- Closes the inboard side of a hub-motor wheel, holds one of its two bearings and turns a brake disc.
- Datum: wheel axis and the hub's inboard face; inboard is positive.
- Hub: 112 mm outside, 98 mm bore, six M3 threads on a 105 mm circle.
- Bearing 15 x 35 x 11, from -2.5 to +8.5 mm.
- Brake disc: hexagonal bore 41.1 mm across flats, from +7.1 to +9.9 mm; it must float along the axis.
- The motor's coils end at -4.5 mm. The fixed brake body, 72 mm outside, starts at +5 mm; inside it is a 50 mm bore, free to +12 mm.
- Loads: 300 N radially on the wheel, 1.5 N m from the brake.
- Indoors, with floor dust.
- 200 a year.

The bearing must run true to the hub, so its seat and the spigot that enters the hub are turned in one chucking. The spigot is 97.94 mm in a 98 mm bore and 2.5 mm long, which keeps it 2 mm off the coils. The seat is 34.98 mm, a light press on the bearing, with a 2 mm lip as its stop.

The flange is 4 mm thick and clears the brake body by 1 mm. Six M3 screws hold it. From it a 48 mm boss reaches into the brake's bore and ends 1.5 mm short of its floor.

The boss's last 5 mm are milled to a hexagon 41 mm across flats. The 2.8 mm disc can slide on that, and 3 mm of wall remain round the bearing at the flats. The disc presses on the flats beside the six corners, at a lever of 11.8 mm, so the brake's 1.5 N m puts only about 21 N on each corner, and aluminium 6061 serves, anodised against wear and dirt.

The part in CadQuery (millimetres):

```python
"""Hub cover. The origin lies on the wheel axis in the middle of the tyre, and z points outboard: the hub's inboard face is at z = -17."""

import math
import cadquery as cq


def polar(r, turn, centre=(0, 0)):
    return (centre[0] + r * math.cos(math.radians(turn)), centre[1] + r * math.sin(math.radians(turn)))


def bolt_circle(r, count, start=0):
    return [polar(r, start + 360 * k / count) for k in range(count)]


CLEAR = {2: 2.4, 2.9: 3.2, 3: 3.4, 3.5: 4.2, 4: 4.5, 5: 5.5, 6: 6.6, 10: 10.5}
HUB_D = 112
HUB_BORE = 98
HUB_FACE = -17
COVER_T, COVER_SPIGOT, HUB_SCREWS = 4, -14.5, bolt_circle(52.5, 6)
WHEEL_BEARING = (15, 35, 11)  # 6202, sealed on both sides
PRESS = 0.02
SPIGOT_PLAY = 0.06
COVER_BOSS, BRAKE_HEX = 48, (41, 5)  # the brake's disc floats on a hexagon of the hub cover


def level(z):
    """Workplane (x, y) that extrudes up."""
    return cq.Workplane("XY", origin=(0, 0, z))


def turned(profile):
    """A half section (radius, z), revolved about z."""
    return cq.Workplane("XZ").polyline(profile).close().revolve(360, (0, 0), (0, 1))


_, seat, width = WHEEL_BEARING
r, spigot, boss, seat, back, end = HUB_D / 2, (HUB_BORE - SPIGOT_PLAY) / 2, COVER_BOSS / 2, (seat - PRESS) / 2, HUB_FACE - COVER_T, COVER_SPIGOT - width - 2
cover = turned([(seat - 2.5, end), (boss - 2, end), (boss, end + 1), (boss, back), (r - 1, back), (r - 0.5, back + 0.5), (r - 0.5, HUB_FACE),
                (spigot, HUB_FACE), (spigot, COVER_SPIGOT - 0.5), (spigot - 0.5, COVER_SPIGOT), (seat + 0.5, COVER_SPIGOT), (seat, COVER_SPIGOT - 0.5),
                (seat, end + 2), (seat - 2.5, end + 2)])
cover = cover.cut(level(back).pushPoints(HUB_SCREWS).circle(CLEAR[3] / 2).extrude(COVER_T))
cover = cover.cut(
    level(end)
    .circle(boss + 1)
    .polygon(6, BRAKE_HEX[0] / math.cos(math.pi / 6))
    .extrude(BRAKE_HEX[1])
)

result = cover
```
